- Purpose: rocks against a star wheel and so brakes a shutter's gear train at slow speeds.
- Datum: star wheel's centre; x toward the pallet's pivot, y 90° anticlockwise.
- Star wheel: 12 pointed teeth, 3.0 mm tip radius, 0.7 mm deep.
- Pivot: 1.45 mm pin at x = 4.6 mm, on a carrier.
- The carrier turns on a fixed post of 3.2 mm diameter, 4.7 mm from the pivot, at 82° to x. The post passes the pallet's plane.
- For fast speeds the carrier turns 10° anticlockwise and draws the pivot 0.8 mm away from the star. Both ends of the pallet must then stay off the teeth.
- A fixed round collar of 16.9 mm radius is centred at x = 18.0, y = -17.2 mm.
- Up to about 170 light blows per exposure; no lubricant on the teeth.
- 1,000 a year.

To let the star pass one tooth at a time, the two nibs must work in turn. They stand 75° apart, which is two and a half teeth, and each dips 0.24 mm inside the tip circle at mid-swing.

A fork round the fixed post limits the rocking to about 7° each way. That moves a nib by some 0.36 mm: enough to free one tooth, while the other nib still stops short of the root.

A round bob of 2.2 mm radius, 5.9 mm from the pivot, adds the inertia that slows the beat.

When the carrier draws back it also tilts the pallet, and one nib could fall into the teeth again. A heel 5.5 mm from the pivot meets the collar first and prevents it.

All this is one outline, laser cut from 0.8 mm hard 301 stainless sheet, which resists the nibs' wear. The pivot hole is 1.5 mm.

The model, in CadQuery:

```python
"""Pallet. About the star wheel's centre. Its nibs stand two and a half teeth apart, its bob sets the beat, and it banks on the carrier's post."""

from math import acos, atan2, cos, degrees, dist, radians, sin
import cadquery as cq

AXIS = (0, 0)


def at(r, angle, centre=AXIS):
    return centre[0] + r * cos(radians(angle)), centre[1] + r * sin(radians(angle))


def heading(a, b):
    return degrees(atan2(b[1] - a[1], b[0] - a[0]))


def next_to(point, gap, r, way=-1):
    """The point on radius r that lies gap away, clockwise about the axis unless way is 1."""
    own = dist(AXIS, point)
    return at(r, heading(AXIS, point) + way * degrees(acos((own**2 + r**2 - gap**2) / (2 * own * r))))


SHEET = 0.8
POST_D = 3.2
PAWL_HOLE = 1.5
MODULE = 0.3
SECTOR_TEETH = 57
WHEEL_TEETH = 25
PINION_TEETH = 7
STAR_TEETH = 12
STAR_R = 3
SECTOR_A = 92
PALLET_GAP = 4.6
SECTOR_PIVOT = at(25, SECTOR_A)
ARBORS = [next_to(SECTOR_PIVOT, MODULE * (SECTOR_TEETH + PINION_TEETH) / 2, 23)]
for radius in 21.15, 24.9:
    ARBORS.append(next_to(ARBORS[-1], MODULE * (WHEEL_TEETH + PINION_TEETH) / 2, radius))
PALLET_PIVOT = next_to(ARBORS[2], PALLET_GAP, 21.8)
CARRIER_PIVOT = at(25.3, 34.4)
NIB_DEEP = 0.24
BANKING = 5.5
BOB_L, BOB_R, HEEL_L, HEEL_A = 5.9, 2.2, 5.5, 177.5  # lifted, the pallet's heel meets the collar of the lens tube, which keeps both nibs off the star wheel


def outline(*steps):
    """A plate through points; a list [via, end] is an arc."""
    edge = cq.Workplane("XY").moveTo(*steps[0])
    for step in steps[1:]:
        if isinstance(step, list):
            edge = edge.threePointArc(*step)
        else:
            edge = edge.lineTo(*step)
    return edge.close().extrude(SHEET)


def link(a, ra, b, rb):
    """Two discs joined by their tangents."""
    way, lean = heading(a, b), degrees(acos((ra - rb) / dist(a, b)))
    return outline(at(ra, way + lean, a), [at(ra, way + 180, a), at(ra, way - lean, a)], at(rb, way - lean, b), [at(rb, way, b), at(rb, way + lean, b)])


def bow(r, a0, a1):
    return at(r, a0), [at(r, (a0 + a1) / 2), at(r, a1)]


span, pivot = 2.5 * 180 / STAR_TEETH, (PALLET_GAP, 0)
way = heading(PALLET_PIVOT, CARRIER_PIVOT) - heading(ARBORS[2], PALLET_PIVOT)
post = [at(dist(PALLET_PIVOT, CARRIER_PIVOT), way + side * BANKING, pivot) for side in (-1, 1)]

pallet = (
    outline(at(STAR_R - NIB_DEEP, -span), *bow(STAR_R + 0.35, 6 - span, span - 6), at(STAR_R - NIB_DEEP, span), at(STAR_R + 0.6, span + 8), at(5.4, way + 39, pivot),
            at(5.4, way + 20, pivot), at(5.4, way - 30, pivot), (PALLET_GAP + 0.7, -1.4), at(STAR_R + 0.6, -span - 8))
    .union(link((PALLET_GAP + 0.3, 0), 1.5, at(BOB_L, way - 47, pivot), BOB_R))
    .union(link(pivot, 1.2, at(HEEL_L, way + HEEL_A, pivot), 0.6))
    .cut(link(post[0], POST_D / 2 + 0.15, post[1], POST_D / 2 + 0.15))
    .cut(cq.Workplane("XY").moveTo(*pivot).circle(PAWL_HOLE / 2).extrude(SHEET))
)

result = pallet
```
